A frameless motor has to sit true on a strain wave gear; this part joins the two and holds the rotor's front bearing. Two per robot, so 200 a year. Datum: the gear's rear face, plus toward the motor.

- Gear: Ø142, with twelve M5 screws on Ø132 and an Ø120 centring recess 2.4 deep. Inside it a cup of Ø80 is free for you down to -20.
- Motor carrier: its face is at +4, Ø142 outside and Ø115.06 inside. The windings start at +6.5.
- Bearing: 35 x 47 x 7, from -6 to +1. It must be held in both directions and must go in from the gear's side. The shaft behind it is Ø38.5.

Ten of the screws clamp the whole stack to a housing, the other two only hold gear, adapter and motor carrier together, and your part passes on up to 433 N·m by friction. The rotor should run within a few hundredths of the gear's axis. It works in a sealed, greased space.

Concentricity decides this part. The bearing seat and the pilot for the gear both face the gear, so both can be turned in one chucking. The pilot is 119.98 in the gear's 120 recess: 0.02 of play. It is 1.5 long and stops 0.9 short of the recess's floor.

On the motor side a spigot of 115.04 enters the carrier and ends at +5.5, 1 mm before the windings.

The flange between is 4 thick with twelve 5.5 holes. It is clamped flat between two faces, so it works in compression and 6061 is strong enough.

The bearing sits in a nose of Ø52, with 2.5 of wall, that reaches 10 into the gear's empty cup and so adds no length to the joint. A lip of Ø44 stops the bearing toward the motor and clears the 38.5 shaft; a snap ring groove holds it on the other side, with 0.1 of play.

The part in build123d (millimetres):

```python
"""Shoulder adapter. z points toward the motor, and the gear's rear face lies at z = -55."""

import math
from types import SimpleNamespace
from build123d import *

CLEARANCE = {2.5: 2.9, 3: 3.4, 4: 4.5, 5: 5.5, 6: 6.6, 8: 9}
LEAD_IN = 0.5
CARTRIDGE_PLAY = 0.12
BOND_PLAY = 0.06
SLIP = 0.02
SNAP_RINGS = {"SW20": (19.2, 1.75, 1.2), "SW25": (24.2, 1.75, 1.2), "SW35": (33.7, 2.3, 1.5), "SW40": (38.5, 2.3, 1.5), "SB32": (33, -1.75, 1.2), "SB47": (48.2, -2.3, 1.5)}
RING_PLAY = 0.1
GEAR_SCREWS = 12
SLIDE_RING = 1.5
SEAT_FLANGE = 1.5
SEAM_FOAM_SQUEEZED = 2
SEAM_FOAM_W = 5
BEARING_W = 7
ADAPTER_SPIGOT = 1.5
GEAR_PILOT = 1.5
NOSE_WALL = 2.5
NOSE_END = 4
WINDING_ROOM = 4
SMALL_PINS = [(x, y, 0.6) for x in (-1.1, 1.1) for y in (0.8, -0.8)]  # two for the CAN pair, two for its screen
ARM_BUS = SimpleNamespace(name="Arm bus", w=6, l=15, h=6, head=3, pitch=4, pins=[(0, 4, 1.8), (0, -4, 1.8), *SMALL_PINS])
ARM_PHASES = SimpleNamespace(name="Arm motor", w=6, l=14, h=6, head=3, pitch=4, pins=[(0, y, 1.8) for y in (4, 0, -4)])
ARM_STACK = SimpleNamespace(
    name="Arm", journal=35, bearing_d=47, bearing="6807", shaft_bore=27, tube_d=25, tube_bore=21, tube_bearing_d=32, tube_bearing="6705",
    washer=(46.6, 39.2, 0.6, 2.2), washer_free=3.5, washer_grams=2.3, hub_d=43, tooth_root=49, wheel_d=64, brake_r=30, recess_d=66, post_r=36, post_m=3, post_af=5.5,
    board_d=80, board_hole=22, port_notch=0, wire_d=3, socket_r=23.5, stacker_r=26, boss_corner=(12.5, 29), boss_angles=(53, -53), lead_slot=10, bus=ARM_BUS, phases=ARM_PHASES, pad=(22, 14, 22),
    code_d=45, code_bore=29, reader_r=18.5, press=0.06, star_bore=40, slip_seat=38, shaft_ring="SW35", bore_ring="SB47", hub_ring="SW40", grommet=(20, 15, 25))


def module(**sizes):
    """The sizes of one joint module, and the levels along its axis that follow from them."""
    s = SimpleNamespace(**sizes)
    s.r = s.d / 2
    s.foam_z = -s.main - s.gap + SLIDE_RING
    s.neck_end = s.foam_z + SEAM_FOAM_SQUEEZED + SEAT_FLANGE
    s.foam_bore = s.neck_d - 1 - 2 * SEAM_FOAM_W
    s.spline_z = s.gear_z - s.spline_h
    s.output_z = s.spline_z - s.output_t
    s.recess = -s.output_z - s.main - s.gap
    s.grip = s.port - s.recess - s.port_seat
    s.adapter_z = s.gear_z + s.race_w + s.brim_t
    s.pilot_d = s.race_d + 2
    s.carrier_z = s.adapter_z + s.adapter_t
    s.seat_z = s.carrier_z + s.carrier_flange
    s.ring_top = s.seat_z + s.ring_h
    s.stack_z = s.carrier_z + ADAPTER_SPIGOT + 1 + s.winding_h
    s.back_z = s.stack_z + s.stack_h + s.winding_h + WINDING_ROOM
    s.front_bearing_z = s.adapter_z - BEARING_W + 1
    s.cam_top = s.gear_z - 1
    s.cam_bore = s.stack.journal - 1
    s.lead_r = s.motor_d / 2 - s.rim - s.lead_d
    s.spline_seat = s.output_z + s.gear_m + 0.5
    return s


SHOULDER = module(
    name="Shoulder", stack=ARM_STACK, d=151, wall=6, main=91.5, port=88.5, gap=7.5, cut=21, neck_d=146, ring_h=15, pass_d=122,
    cap_rows=[(-77.5, -22, 51, 78.5, 72), (-78, 8, 46, 82, 68.5), (-76.5, 36, 40, 86, 63), (-74, 66, 31, 94, 55)], dome=(34, -117, 202, 7),
    cap_screws=(60, 42), cap_m=4, cap_screw_l=10, cap_pocket=13,
    frame=32, gear_d=142, gear_circle=132, gear_m=5, gear_screw_l=45, holding_screw_l=40, gear_z=-81, race_d=118, race_w=23, brim_t=3, pitch_d=81.3,
    spline_d=110, spline_h=14, spline_circle=100, spline_screw_l=30, adapter_t=4, carrier_flange=5, carrier_d=121,
    output_d=114, output_t=14, port_circle=68, port_screws=12, port_m=6, port_screw_l=20, port_washers=True, port_seat=69.5, spot_d=13, port_hole=44, dowel=(5, 16), dowel_r=38.5, port_seal=130,
    motor_d=115, stack_h=25, winding_h=6.5, motor_gap_d=87, rotor_bore=72, rim=2.8, slots=24, poles=28, lead_d=2.6,
    motor_nm=4.3, motor_rpm=2100, amps=33, motor_grams=(549, 370, 367), gear_grams=(800, 930, 450, 180, 300), rated=281, peak=433, speed=120, slip_nm=4)
DOWN = (Align.CENTER, Align.CENTER, Align.MAX)


def broken(outline):
    """The corners of a half section (radius, height); a third number chamfers that corner."""
    points = []
    for before, here, after in zip(outline[-1:] + outline[:-1], outline, outline[1:] + outline[:1]):
        for other in (before, after) if len(here) > 2 else ():
            share = here[2] / math.dist(here[:2], other[:2])
            points.append(tuple(a + (b - a) * share for a, b in zip(here[:2], other[:2])))
        if len(here) == 2:
            points.append(here)
    return points


def section(outline):
    """A half section, ready to revolve about z."""
    return Face(Wire.make_polygon([(r, 0, z) for r, z in broken(outline)]))


def ring(outer, inner, low, high):
    return [(inner / 2, low), (outer / 2, low), (outer / 2, high), (inner / 2, high)]


def ring_groove(size, seat, low):
    """The groove of a snap ring in a diameter: the radii of its rim and its root, its lower wall and its width."""
    root, _, t = SNAP_RINGS[size]
    return seat / 2, root / 2, low, round(t + RING_PLAY, 2)


def drilled(d, depth):
    """A hole down from each of the current locations."""
    Cylinder(d / 2, depth, align=DOWN, mode=Mode.SUBTRACT)


def turned(outline, grooves=()):
    with BuildPart() as part:
        revolve(section(outline), Axis.Z)
        for rim, root, low, width in grooves:
            revolve(section(ring(2 * rim, 2 * root, low, low + width)), Axis.Z, mode=Mode.SUBTRACT)
    return part.part


def gear_holes(s, top):
    with Locations((0, 0, top)), PolarLocations(s.gear_circle / 2, GEAR_SCREWS):
        drilled(CLEARANCE[s.gear_m], top - s.gear_z)


def adapter_outline(s):
    """Its pilot centres the motor in the gear. It holds the rotor's front bearing both ways, between a lip and a snap ring."""
    st, r, top, step = s.stack, (s.gear_d - CARTRIDGE_PLAY) / 2, s.carrier_z + ADAPTER_SPIGOT, s.adapter_z - GEAR_PILOT
    seat, nose, lip = st.bearing_d / 2, s.front_bearing_z - NOSE_END, s.front_bearing_z + BEARING_W + RING_PLAY
    pilot, spigot = (s.pilot_d - SLIP) / 2, (s.motor_d + BOND_PLAY - SLIP) / 2
    return [(seat, nose, LEAD_IN), (seat + NOSE_WALL, nose, LEAD_IN), (seat + NOSE_WALL, step), (pilot, step, 0.3), (pilot, s.adapter_z), (r, s.adapter_z), (r, s.carrier_z),
            (spigot, s.carrier_z), (spigot, top, 0.3), (s.motor_d / 2 - NOSE_WALL, top), (s.motor_d / 2 - NOSE_WALL, s.carrier_z), (seat - 1.5, s.carrier_z, 0.3),
            (seat - 1.5, lip), (seat, lip)]


def adapter_groove(s):
    size = s.stack.bore_ring
    return ring_groove(size, s.stack.bearing_d, s.front_bearing_z - SNAP_RINGS[size][2])


s = SHOULDER

with BuildPart() as part:
    add(turned(adapter_outline(s), [adapter_groove(s)]))
    gear_holes(s, s.carrier_z)

result = part.part
```
